- Supports the moulded nose of a floor scrubber above its steel deck, at one of two screw points.
- The deck's top is the datum. The nose's polyethylene underside is 60 mm above it.
- An M8 bolt comes up through the deck and into a brass insert in the nose, 12 mm across and flush with the plastic.
- The deck's hole is a slot of 9 × 14 mm, because the nose varies in size. The bolt may stand 2.5 mm to either side of its middle.
- The bolt clamps with up to 1.5 kN. The plastic should see no more than about 5 MPa.
- Needed: 800 a year.

The post carries the bolt's clamp force past the 60 mm gap, so that the plastic nose isn't pulled down and bent. A plain steel sleeve is enough, drilled and parted off from S235 bar in one chucking and powder-coated.

The length is 60 mm and the bore 9 mm, an easy fit on the M8 bolt. Only the outside is left to choose, and both ends have a say in it.

At the deck, the slot's far end can lie 7 + 2.5 = 9.5 mm from the bolt's axis. A 25 mm post reaches 12.5 mm and always covers it.

At the nose, the ring of plastic between the 12 mm insert and the post's edge is 378 mm². Even if the insert carried nothing, 1.5 kN would press it with 4 MPa, inside the limit.

The model, in CadQuery:

```python
"""Nose post."""

import cadquery as cq

DECK_TOP = 440
NOSE_CHIN = [(128, 421, 30), (178, 500, 22), (340, 500, 0), (340, 1300, 0)]
NOSE_SEAT = NOSE_CHIN[1][1]


def sleeve(outer, bore, length):
    return cq.Workplane("XY").circle(outer / 2).circle(bore / 2).extrude(length)


NOSE_POST = (25, 9, NOSE_SEAT - DECK_TOP)

result = sleeve(*NOSE_POST)
```
